A rolled stainless saddle, 71.5 mm in outside radius, juts 122 mm forward from a vertical stainless slider and carries a 300 N generator, all of which may rest on its front edge. Two braces share that load. Each has its inner face 12 mm from the centre plane, because a lift screw with a 17 mm washer passes between them, 13 mm in front of the slider. A clamping strap, 45 mm wide and 0.8 mm thick, runs round under the saddle from 7 to 52 mm in front of the slider and must stay free. The lift screw's nut reaches up to 178 mm below the saddle's axis. 48 braces a year, used in wet pipes.

Both neighbours are stainless, so a flat plate of the same 304 can be welded to them and needs no paint. It is laser-cut from 4 mm sheet, with no bends.

The shape follows the bending moment. It is 71.5 mm deep at the slider and tapers to 8 mm at its tip, 113 mm out. With 150 N at the saddle's front edge, the moment at the tip is 150 x 9 = 1,350 N mm, which gives 32 MPa; at the slider it is 5 MPa.

A notch in the top edge, 47 mm long and 3 mm deep, lets the strap pass with 1 mm to spare at each side. The lower edge starts 142 mm below the saddle's axis, well above the nut. The upper edge is cut to meet the saddle at the brace's inner face; the small gap that opens toward the outer face takes the weld.

The part in FreeCAD (millimetres):

```python
"""Gusset, one of the two braces: x runs forward from the slider's front face, y up from the lower edge, 142 mm below the saddle's axis, and z through the plate."""

import math
import FreeCAD as App
import Part
from FreeCAD import Vector

PLATE_Y = -75
SLIDER_T = 8
RAIL_FOOT = 5
SLIDER_Y = PLATE_Y - RAIL_FOOT
SADDLE_T = 3
LINER_T = 1
GUSSET_T, GUSSET_X, GUSSET_Z, GUSSET_L = 4, 12, 440, 113
STRAP_W = 45
STRAP_Y = -95
GEN_Z = 582
BODY_D = 135
SADDLE_R = BODY_D / 2 + LINER_T + SADDLE_T


def plate(corners, thickness):
    """A plate through corners (u, v); a third number rounds that corner."""
    points = [Vector(c[0], c[1], 0) for c in corners]
    solid = Part.Face(Part.makePolygon(points + points[:1])).extrude(Vector(0, 0, thickness))
    for u, v, size in (c for c in corners if len(c) > 2):
        middle = Vector(u, v, thickness / 2)
        edges = [e for e in solid.Edges if e.CenterOfMass.distanceToPoint(middle) < 0.001]
        solid = solid.makeFillet(size, edges)
    return solid


top = GEN_Z - math.sqrt(SADDLE_R**2 - GUSSET_X**2) - GUSSET_Z
notch = SLIDER_Y - SLIDER_T - STRAP_Y - 1

result = plate([
    (0, 0),
    (10, 0, 2),
    (GUSSET_L, top - 8, 2),
    (GUSSET_L, top),
    (notch + STRAP_W + 2, top),
    (notch + STRAP_W + 2, top - 3, 1),
    (notch, top - 3, 1),
    (notch, top),
    (0, top),
], GUSSET_T)
Part.show(result)
```
